We need a closure for the steel cup that holds a pole's contact springs. It keeps the springs compressed and guides the plunger that works them.

Heights are from the cup's rim, into the cup. The cup has an M35 x 1.5 thread from 0 to 7 mm, a relief to 10 mm, and a shoulder there where the bore drops to 32 mm. The plunger's stem is 19.94 mm across and passes out through your part. Its head, 31.8 mm across, must rest at exactly 10 mm, because that height sets the spring force.

With the breaker open, the head presses outward with 2.1 kN. At each closing it lifts by 3.5 mm, and at each opening it comes back with a blow, 10,000 times in all. Outside the cup, a bush's flange comes within 2.5 mm of the rim. Some moisture is possible. Three per breaker, so 4,500 a year.

The height at which the plunger's head rests sets the spring force, so the cap must not depend on how far somebody screws it in. It is a plain threaded disc, 10 mm thick, which is tightened against the cup's shoulder. Its inner face then lies at 10 mm, and its outer face is flush with the rim. Nothing in its shape keeps it there, though: the blows at opening can work it loose, and each turn back would let the head out by 1.5 mm. So it is fitted with medium-strength thread lock, on degreased threads. This is put on the cap's thread, not the cup's, so that any surplus stays at the rim, away from the plunger.

Only 2.5 mm is free outside, too little for a hexagon. Two blind holes, 3 mm wide and 4 mm deep, take a pin spanner instead.

The 20 mm bore gives the stem 0.06 mm of play and guides it through nearly the full thickness. About 6.5 mm of thread carries the spring: 2,100 N / (π × 35 × 6.5 × 0.5) = 6 MPa in shear, which leaves a wide margin for the blow at opening.

At that stress strength decides nothing, so I use free-cutting 11SMnPb30, turned, threaded and bored from bar, with the spanner's holes drilled in a jig. Zinc plate protects it. Chamfers of 0.5 mm lead in thread and stem.

CAD program (CadQuery, mm):

```python
"""Cup cap."""

import cadquery as cq

SIDES = (-1, 1)
LEAD_IN = 0.5
CUP_THREAD = 35  # M35 x 1.5, fitted with medium-strength thread lock
CUP_CAP_H = 10
PLUNGER_D = 20

cap = (
    cq.Workplane("XY")
    .circle(CUP_THREAD / 2)
    .circle(PLUNGER_D / 2)
    .extrude(CUP_CAP_H)
    .edges("%CIRCLE")
    .chamfer(LEAD_IN)
)
pin_holes = (
    cq.Workplane("XY")
    .pushPoints([(s * 13.5, 0) for s in SIDES])
    .circle(3 / 2)
    .extrude(4)
)
cap = cap.cut(pin_holes)  # for a pin spanner

result = cap
```
